Needed: the ground piece of a trampoline leg, 300,000 a year. It links two uprights and stands on a lawn that is never flat.

- The uprights are vertical tubes, 38 mm outside, with their axes 1,092 mm apart. Their lower ends are 326 mm above the ground and rest on this piece.
- A joining tube, 35 mm outside, is welded 50 mm deep into each of its upper ends; the uprights slip over these.
- Worst load: 1,125 N down each upright, when half of a hard landing falls on one leg.
- It must not rock on a bump of 100 mm midway between the uprights.
- Rain gets in from above and must not stay inside.
- It lies in wet grass all year.

One steel tube can do this without a weld along the ground. It is 38 mm outside, flush with the uprights, and its 1.3 mm wall leaves a 35.4 mm bore for the joining tubes.

Three bends make a flattened W. From each foot the tube climbs at 16 degrees, so the middle is about 130 mm off the ground and a 100 mm bump passes beneath. All bends share a 76 mm radius, two tube diameters, so one mandrel tool makes them. The 231 mm straight above each outer bend takes the bender's clamp and the joining tube.

Each foot touches the ground 76 mm inside its upright, so the bending is 1,125 × 76 = 85.5 N·m. At the weakest place, the drain hole, that is about 76 MPa against a yield of 355 MPa. The 6 mm drain holes sit at the lowest point of each foot, where water collects. The tube is bought galvanised inside and out, and the welds need zinc paint afterwards.

The part in FreeCAD (millimetres):

```python
"""Leg base. The origin is in the middle of one upper end, where an upright rests; X points down, with the ground at X = BASE_TOP, and Y points to the other upright."""

from math import cos, radians, sin
import FreeCAD as App
import Part
from FreeCAD import Vector

BAYS = 6
BAY = 360 / BAYS
ARC = BAY / 2
RING_R, BOX_Z = 2109, 850  # from the trampoline's middle, and from the ground, to the middle of the square box on top of each upright
BOX = 48
BOX_UNDER = BOX_Z - BOX / 2
BASE_WALL = 1.3
LEG_D = 38
UPRIGHT_L = 500
BASE_BEND_R, BASE_SLOPE = 76, 16
DRAIN_D = 6  # under each foot
BASE_TOP = BOX_UNDER - UPRIGHT_L
LEG_SPAN = 2 * RING_R * sin(radians(ARC / 2))


def rise(angle, radius):
    """How far a bend carries a centre line sideways."""
    return radius * (1 - cos(radians(angle)))


def run(angle, radius):
    """How far a bend carries a centre line forward."""
    return radius * sin(radians(angle))


def opposite(point):
    """The same point on the other half of the base."""
    return Vector(point.x, LEG_SPAN - point.y, point.z)


BASE_SIDE = BASE_TOP - BASE_BEND_R - LEG_D / 2
BASE_RAMP = (LEG_SPAN / 2 - rise(90 + BASE_SLOPE, BASE_BEND_R) - run(BASE_SLOPE, BASE_BEND_R)) / cos(radians(BASE_SLOPE))
FEET = [Vector(BASE_TOP, y, 0) for y in (BASE_BEND_R, LEG_SPAN - BASE_BEND_R)]

bend_x = run(90 + BASE_SLOPE, BASE_BEND_R)
bend_y = rise(90 + BASE_SLOPE, BASE_BEND_R)
half_bend = (90 + BASE_SLOPE) / 2

end = Vector(0, 0, 0)
bend_start = Vector(BASE_SIDE, 0, 0)
bend_middle = Vector(BASE_SIDE + run(half_bend, BASE_BEND_R), rise(half_bend, BASE_BEND_R), 0)
bend_end = Vector(BASE_SIDE + bend_x, bend_y, 0)
ramp_end = bend_end + Vector(-run(BASE_SLOPE, BASE_RAMP), BASE_RAMP * cos(radians(BASE_SLOPE)), 0)
crest = Vector(ramp_end.x - rise(BASE_SLOPE, BASE_BEND_R), LEG_SPAN / 2, 0)

centre_line = Part.Wire([
    Part.LineSegment(end, bend_start).toShape(),
    Part.Arc(bend_start, bend_middle, bend_end).toShape(),
    Part.LineSegment(bend_end, ramp_end).toShape(),
    Part.Arc(ramp_end, crest, opposite(ramp_end)).toShape(),
    Part.LineSegment(opposite(ramp_end), opposite(bend_end)).toShape(),
    Part.Arc(opposite(bend_end), opposite(bend_middle), opposite(bend_start)).toShape(),
    Part.LineSegment(opposite(bend_start), opposite(end)).toShape(),
])


def sweep(radius):
    """A solid round bar along the centre line."""
    profile = Part.Wire([Part.makeCircle(radius, end, Vector(1, 0, 0))])
    return centre_line.makePipeShell([profile], True, False)


tube = sweep(LEG_D / 2).cut(sweep(LEG_D / 2 - BASE_WALL))

drains = [Part.makeCylinder(DRAIN_D / 2, LEG_D / 4, foot, Vector(-1, 0, 0)) for foot in FEET]

result = tube.cut(drains)
Part.show(result)
```
